When the lid of a robot vacuum cleaner closes, this seal must stop air from bypassing the filter, and must hold the filter down. Millimetres; plan sizes from the body axis, heights from the filter frame's top.

- Dust bin's inner wall: corners (58.3, 19.3), (-33.3, 19.3), (-33.3, -9.8), (-58.3, -30.8), (-58.3, -68.3), (58.3, -68.3), rounded in that order to radii of 8.3, 4.3, 6.7, 5.3, 8.3 and 8.3.
- Filter frame: its flat rim runs from 0.4 to 3.2 inside that wall. Air windows begin further in.
- Lid: a lip about 1.1 wide comes down 0.2 to 1.3 inside the wall and stops at height 2.
- The lid's catches hold about 12 N, so the seal should push back with less than half of that.
- It stays on the frame when the filter is lifted out, and is opened and closed daily.
- 200,000 a year.

With 2 mm between lip and frame, a soft foam 3 mm thick is squeezed by a third. That takes up warp in two large mouldings without much force. The lip presses on about 377 x 1.06 = 400 mm²; if the foam gives 10 kPa, it pushes back with 4 N.

The ring is 3.15 mm wide. Its outer edge is drawn about 0.1 mm off the bin's wall. Die-cut foam of this size can vary by 0.5 mm, so it may brush the wall in places, but it is soft enough to give way when the filter is lifted out. Its inner edge is drawn level with the rim's, so at worst it covers 0.5 mm along a window's edge. It overhangs the frame slightly at the outside, to lie under the whole lip; where it is cut 0.5 mm short, its edge is 0.6 mm off the wall, and 1.3 - 0.6 = 0.7 mm of the lip's width still presses on it.

Self-adhesive foam needs no groove or clips. One steel-rule die cuts both edges in a single stroke.

The part in build123d (millimetres):

```python
"""Filter gasket."""

import math
from build123d import *

DRAFT = 1.0
WELL_X, WELL_FRONT, WELL_REAR = 60, 21, -70
WELL_STEP_X, WELL_STEP_Y = -35, (-9, -30)
WELL_CORNERS = [(WELL_X, WELL_FRONT, 10), (WELL_STEP_X, WELL_FRONT, 6), (WELL_STEP_X, WELL_STEP_Y[0], 5),
                (-WELL_X, WELL_STEP_Y[1], 7), (-WELL_X, WELL_REAR, 10), (WELL_X, WELL_REAR, 10)]
GASKET_T = 3
GASKET_OUT = -1.75
GASKET_IN = -4.9


def drafted(outline, start, end, draft=DRAFT, mode=Mode.ADD):
    """Extrudes an outline from one height to another; it narrows toward the end by the draft."""
    solids, neutral = [], Plane((0, 0, start), z_dir=(0, 0, end - start))
    for face in outline.faces():
        solid = Solid.extrude(face.moved(Location((0, 0, start))), (0, 0, end - start))
        walls = [wall for wall in solid.faces() if abs(wall.normal_at().Z) < 0.5]
        solids.append(solid.draft(walls, neutral, draft) if draft else solid)
    return add(solids, mode=mode)


def grown(corners, by):
    """The (x, y, radius) corners of a counter-clockwise polygon, grown or shrunk evenly."""
    points, moved = [Vector(c[:2]) for c in corners], []
    for k, point in enumerate(points):
        before, after = (point - points[k - 1]).normalized(), (points[(k + 1) % len(points)] - point).normalized()
        point += (before + after).cross(Vector(0, 0, 1)) * (by / (1 + before.dot(after)))
        moved.append((point.X, point.Y, corners[k][2] + math.copysign(1, before.cross(after).Z) * by))
    return moved


def rounded_polygon(corners):
    """A polygon of (x, y) or (x, y, radius) corners."""
    with BuildSketch(mode=Mode.PRIVATE) as outline:
        Polygon(*[c[:2] for c in corners], align=None)
        for x, y, *radius in corners:
            if radius and radius[0] > 0:
                fillet(outline.vertices().sort_by_distance((x, y, 0))[0], radius[0])
    return outline.sketch


def well_outline(grow=0.0):
    return rounded_polygon(grown(WELL_CORNERS, grow))


with BuildPart() as gasket:
    drafted(well_outline(GASKET_OUT) - well_outline(GASKET_IN), 0, GASKET_T, 0)

result = gasket.part
```
